Three pegs join each pair of neighbouring poles of a fuse base, side against side, for good. Measured from the plane where two poles touch, each pole has an oblong window 7.2 x 2.8 mm and 1.5 mm deep, then a socket 5.6 x 2.4 mm that ends at 7.5 mm. Behind that is a free space 7.3 mm long and over 3 mm deep. Two of the three pegs stand 35 mm apart at the front. A terminal screw tightened to 3 Nm on an outer pole tries to twist it off, which pulls a peg with at most 3,000 / 35 = 86 N. The pegs are pushed in by hand, and 1.2 million go in each year.

Snapping by hand means legs that bend and catch. Unfilled PA6 V0 allows the strain, and the peg is moulded flat, parted along its middle.

A collar, 7.0 x 2.6 mm and 2.8 mm long, fills the two windows with 0.1 mm of play and takes the shear between the poles. Two legs go each way through the sockets. Their barbs stand out by 0.6 mm and overlap the rim of the socket's end by about 0.5 mm, with flat faces, which only friction keeps from riding out under a straight pull. Tapered noses lead them in.

A leg is 1.5 mm thick and about 6.2 mm long to its barb: 1.5 x 1.5 x 0.5 / 6.2² is 2.9 % strain, for the moment of fitting only. Under 86 N, two legs of 1.5 x 2.2 mm carry 13 MPa of plain tension. But the rim bears on each barb at least 0.85 mm beside the leg's middle, and 43 x 0.85 = 37 Nmm adds 44 MPa of bending. Dry PA6 bears these 57 MPa. Moist PA6 yields at about 45 MPa, so a leg's skin gives a little, but its whole section holds to about 50 Nmm.

The bending also draws each barb inward with 1.5 x 37 / 6.2 = 9 N, against the friction of 43 N on its flat face. That takes a coefficient of 0.21, and nylon on nylon has about 0.2 to 0.4, which is thin. Moist pegs must hold 86 N in a pull test before the part is released. If they slip, the barbs' faces and the sockets' rims must both lean back by 15°, which pushes each barb outward with 43 x tan 15° = 11.5 N.

The part in build123d (millimetres):

```python
"""Coupling peg. Its collar sits in the windows of two poles, and its four barbed legs catch behind their sockets"""

from build123d import *

PLAY = 0.1
WINDOW_L, WINDOW_W, WINDOW_DEEP = 7.2, 2.8, 1.5
SOCKET_L, SOCKET_W, SOCKET_DEEP, PEG_LEG, PEG_BARB, PEG_NOSE = 5.6, 2.4, 6, 1.5, 0.6, 1.6

with BuildPart() as peg:
    with BuildSketch():
        SlotOverall(WINDOW_L - 2 * PLAY, WINDOW_W - 2 * PLAY)
    extrude(amount=WINDOW_DEEP - PLAY, both=True)
    with BuildSketch(Plane.XZ):
        side, catch = SOCKET_L / 2 - PLAY, WINDOW_DEEP + SOCKET_DEEP + PLAY
        Polygon((side - PEG_LEG, 0), (side, 0), (side, catch), (side + PEG_BARB, catch), (side + PEG_BARB, catch + 0.3),
                (side - 0.3, catch + PEG_NOSE), (side - PEG_LEG, catch + PEG_NOSE), align=None)
        mirror(about=Plane.YZ)
        mirror(about=Plane.XZ)
    extrude(amount=SOCKET_W / 2 - PLAY, both=True)

result = peg.part
```
